Four buffers stand on the ends of a toy engine, two on each wooden beam; the yearly need is 2,000.

- Hole in the beam: 3.5 mm across and 15 mm deep, across the grain. The beam's face is 7.5 mm high, with the hole at mid-height.
- Vehicles with this coupling push each other through its eye and tongue, which keep their beams about 34 mm apart on the straight. A chair leg or a hand can still push on a buffer.
- The coupling's upright tongue stands 19.6 mm out from the beam's face. Stay at least 3 mm behind it.
- A 90 N pull must not draw the buffer out, and 90 N sideways at its end must not break it off.
- Pushing forces must not split the beam.
- It is within a child's reach: unleaded, no sharp edges.

Pushing and pulling take different paths here. A push goes through a 7 mm shoulder onto the beam's face, so the shank can't wedge the wood apart. A pull goes through the shank: 3.4 mm across and 14 mm long, set in epoxy. Its 150 mm² carries 90 N at 0.6 MPa, and two grooves 0.3 mm deep key the glue.

Sideways, 90 N at the tip puts about 90 x 12 N·mm on the shank at the beam, some 280 MPa. That asks for metal, and for hard-drawn rod. I turn it from unleaded C260 brass.

It stands 12 mm out, well behind the tongue. A cone narrows to a 4.5 mm neck, then a domed 7 mm head follows. Two buffers fill 24 of the 34 mm between coupled beams, so their heads stay 10 mm apart and leave the pushing to the couplings. The wide head spreads a knock, and 7 mm stays within the beam's height.

The model, in CadQuery:

```python
"""Buffer."""

import cadquery as cq

GLUE_GAP = 0.1
BUFFER_L = 12
BUFFER_D = 7
CONE_L, CONE_D, NECK_END, NECK_D = 5.7, 5.2, 9.6, 4.5
HEAD_FROM, HEAD_TO = 10.4, 11.3
SHANK_HOLE, SHANK_L, SHANK_CHAMFER = 3.5, 14, 0.3  # shank, set in epoxy
SHANK_D = SHANK_HOLE - GLUE_GAP
GROOVES_AT, GROOVE_W, GROOVE_DEPTH = (8, 12), 1.5, 0.3  # they key the epoxy


def buffer_section():
    """From the shank's tip, past the shoulder (x = 0), to the domed head."""
    shank, full, neck, step = SHANK_D / 2, BUFFER_D / 2, NECK_D / 2, (CONE_D - NECK_D) / 2
    dome_h = BUFFER_L - HEAD_TO
    dome_r = (full**2 + dome_h**2) / (2 * dome_h)
    return (
        cq.Workplane("XY")
        .moveTo(-SHANK_L, 0)
        .lineTo(-SHANK_L, shank - SHANK_CHAMFER)
        .lineTo(-SHANK_L + SHANK_CHAMFER, shank)
        .lineTo(0, shank)
        .lineTo(0, full)
        .lineTo(CONE_L, CONE_D / 2)
        .lineTo(CONE_L + step, neck)
        .lineTo(NECK_END, neck)
        .lineTo(HEAD_FROM, full)
        .lineTo(HEAD_TO, full)
        .radiusArc((BUFFER_L, 0), dome_r)
        .close()
    )


grooves = (
    cq.Workplane("XY")
    .pushPoints([(-x, SHANK_D / 2) for x in GROOVES_AT])
    .rect(GROOVE_W, 2 * GROOVE_DEPTH, centered=(False, True))
    .revolve(360, (0, 0, 0), (1, 0, 0))
)

buffer = buffer_section().revolve(360, (0, 0, 0), (1, 0, 0)).cut(grooves)

result = buffer
```
